- Holds a track wheel on its axle in a pool cleaner, and covers the screw that does so.
- Datum: the wheel's flat outer web, z 0, on the wheel's axis, z outward.
- Screw: 4.2 mm thread-forming, 16 mm long, head 8 mm across and 3.5 mm high. It passes a 4.6 mm hole in the web and must reach at least 10 mm beyond the web's outer face.
- Three curved ribs on the wheel come within 13.8 mm of the axis. They stand 7.5 mm high there and rise to 9 mm at the wheel's rim.
- The robot's side cover lies at z 14.9, and the cap must stay inside it.
- The steel head must lie at least 3 mm below the cap's outer end, so that it can't scratch a pool liner.
- Load: the screw's clamping, plus up to 13 N outward when the robot turns on the spot.
- Pool water and sun. 180,000 a year.

A sunk screw head and a small round space suggest a mushroom shape with the screw down its middle. At this number it is injection moulded, in acetal, which is tough and takes up little water. It must be a UV-stabilised copolymer: sun makes plain acetal chalk and crack, and chlorine attacks the homopolymer sooner.

The stem is 14.4 mm across where it bears on the web. The screw's head sits on a floor 2.2 mm thick, so 13.8 mm of the 16 mm screw goes past the web's outer face. The cap is 10.5 mm high, which leaves the head 4.8 mm below its end and the cap 4.4 mm inside the side cover.

The brim is 25 mm across and passes the wheel's ribs with 1.3 mm to spare. Its outer edge is rounded where it could meet a liner.

Stem wall, floor and the brim's edge are 2.2 to 2.4 mm, but the brim is 3.3 mm thick where it meets the stem. That place cools last, and its surface may sink a little. The recess widens outward for the core. The mould parts at the brim's rim.

The part in OpenSCAD (millimetres):

```openscad
// Hub cap.

$fn = 96;

THIN = 2.2;
CLEAR = 4.6;
CAP_D = 25;
CAP_H = 10.5;

r = CAP_D / 2;
eps = 0.5;

function unit(v) = v / norm(v);

// Arc points that round the convex corner p between a and b, counterclockwise.
function rounded(a, p, b, radius, steps = 16) =
    let (
        u = unit(p - a),
        v = unit(b - p),
        turn = acos(u * v),
        centre = p + unit(v - u) * radius / cos(turn / 2),
        start = atan2(u[1], u[0]) - 90
    )
    [for (k = [0:steps])
        let (t = start + turn * k / steps)
        centre + radius * [cos(t), sin(t)]];

module cap_profile() {
    rim = [r, 6.4];
    shoulder = [r, 8.6];
    crown = [8, CAP_H];
    mouth = [5.2, CAP_H];

    polygon(concat(
        [[CLEAR / 2, 0], [7.2, 0], [7.5, 7.2], rim],
        rounded(rim, shoulder, crown, 1),
        rounded(shoulder, crown, mouth, 5),
        [mouth, [4.9, THIN], [CLEAR / 2, THIN]]
    ));
}

difference() {
    rotate_extrude() cap_profile();

    for (k = [0:5])
        rotate([0, 0, k * 60])
            translate([4.9, 0, 7])
                cylinder(h = CAP_H + eps - 7, r1 = 0.7, r2 = 1.7);
}
```
